When a drone's arms are folded down, the motors hang just above the ground and face outward. Each needs a guard against knocks on its outer side.

Datum: the rotor axis at arm height, 0° pointing outward along the arm, z up.
- Motor: spinning bell 89 mm across, from z = 14 to 44.
- Housing below it: 86 mm across, flat underside at z = −23. A drain at 17°, 37 mm out, must stay open. A flange 23 mm along the arm and 42 mm across it hangs under the centre.
- Two of the motor's M4 screws, at ±45° on a 75 mm circle, can also hold the guard. They must keep their full preload for years.
- Within 65 mm of the axis, the blades sweep above z = 50.
- With the arm folded, the ground is 71 mm from the rotor axis.
- The outer arm with its drive weighs about 1.4 kg.
- 12,000 a year, in mud and spray.

A guard should give and spring back, so it is moulded in PA6-GF30, not cast. Five posts from −68° to 68° carry a curved rail whose top is at z = 36. The rail reaches 62.6 mm out, which leaves 8 mm to the ground when folded, and the posts stay almost 8 mm from the bell.

The posts lean outward by 2.5°. That lets the two halves of the tool meet along their cone and under the rail, with no slides. Each post is about 5 mm wide at the foot and 4 mm at the top.

The foot is a 4.2 mm lattice under the housing. It starts 13 mm out, clear of the central flange, and one of its windows lies under the drain. Nylon creeps under a screw head, and the motor would work loose. The two screw holes are therefore 6.5 mm wide, for steel sleeves that carry the preload past the plastic.

The model, in CadQuery:

```python
"""Motor guard. Here z = 0 is the underside of its foot, 27.2 mm below arm height."""

import math
import cadquery as cq

POD_DEPTH = 23
MOTOR_PCD, MOTOR_SCREW_ANGLES = 75, (45, -45, 135, -135)  # motor foot, 4 x M4
GUARD_R, GUARD_TOP, GUARD_T, GUARD_FOOT, GUARD_LEAN, GUARD_POSTS = 54, 36, 3, 4.2, 2.5, (-68, -34, 0, 34, 68)
LIMITER_D = 6.4
LIMITER_FLANGE = 10


def tan(degrees):
    return math.tan(math.radians(degrees))


def polar(angle, radius, across=0):
    c, s = math.cos(math.radians(angle)), math.sin(math.radians(angle))
    return radius * c - across * s, radius * s + across * c


MOTOR_SCREWS = [polar(a, MOTOR_PCD / 2) for a in MOTOR_SCREW_ANGLES]
GUARD_H = GUARD_TOP + POD_DEPTH + GUARD_FOOT
GUARD_TOP_R = GUARD_R + (GUARD_H - GUARD_T) * tan(GUARD_LEAN)

top_r, under = GUARD_TOP_R, GUARD_H - GUARD_T
post_span = GUARD_POSTS[-1] - GUARD_POSTS[0]
wedges = (
    cq.Workplane("XY")
    .polarArray(55, GUARD_POSTS[0], post_span, len(GUARD_POSTS))
    .rect(30, 5.2)
    .extrude(GUARD_H, taper=0.6)
)
posts = (
    cq.Workplane("YZ")
    .polyline([(GUARD_R - 4, 0), (GUARD_R, 0), (top_r, under), (top_r + 1, under), (top_r + 1, GUARD_H), (top_r - 3, GUARD_H)])
    .close()
    .revolve(360, (0, 0, 0), (0, 1, 0))
    .intersect(wedges)
)

# foot: a lattice with a draft of 1 degree on every side
rim = [polar(GUARD_POSTS[0], GUARD_R - 0.5, -2.2), *(polar(a, GUARD_R - 0.3) for a in GUARD_POSTS[1:-1]), polar(GUARD_POSTS[-1], GUARD_R - 0.5, 2.2)]
lattice = cq.Workplane("XY").polyline([(13, -36), *rim, (13, 36)]).close().extrude(GUARD_FOOT, taper=1)
for a, b in zip(GUARD_POSTS, GUARD_POSTS[1:]):
    near = 22 if abs(a + b) < 60 else 42
    corners = [polar(a, near, 2.2), polar(a, GUARD_R - 4.5, 2.2), polar(b, GUARD_R - 4.5, -2.2), polar(b, near, -2.2)]
    window = cq.Sketch().polygon([*corners, corners[0]]).vertices().fillet(1)
    lattice = lattice.cut(cq.Workplane("XY").placeSketch(window).extrude(GUARD_FOOT, taper=-1))
screws = cq.Workplane("XY").pushPoints(MOTOR_SCREWS[:2])
lattice = lattice.union(screws.circle(LIMITER_FLANGE / 2 + 1).extrude(GUARD_FOOT, taper=1))
lattice = lattice.cut(screws.circle((LIMITER_D + 0.1) / 2).extrude(GUARD_FOOT, taper=-1))

rail = (
    cq.Workplane("XZ")
    .polyline([(top_r, under), (top_r + 6, under), (top_r + 5.95, GUARD_H - 1.4), (top_r + 2, GUARD_H), (top_r + 0.2, GUARD_H)])
    .close()
    .revolve(post_span + 6, (0, 0, 0), (0, 1, 0))
    .rotate((0, 0, 0), (0, 0, 1), GUARD_POSTS[0] - 3)
)

result = lattice.union(posts).union(rail)
```
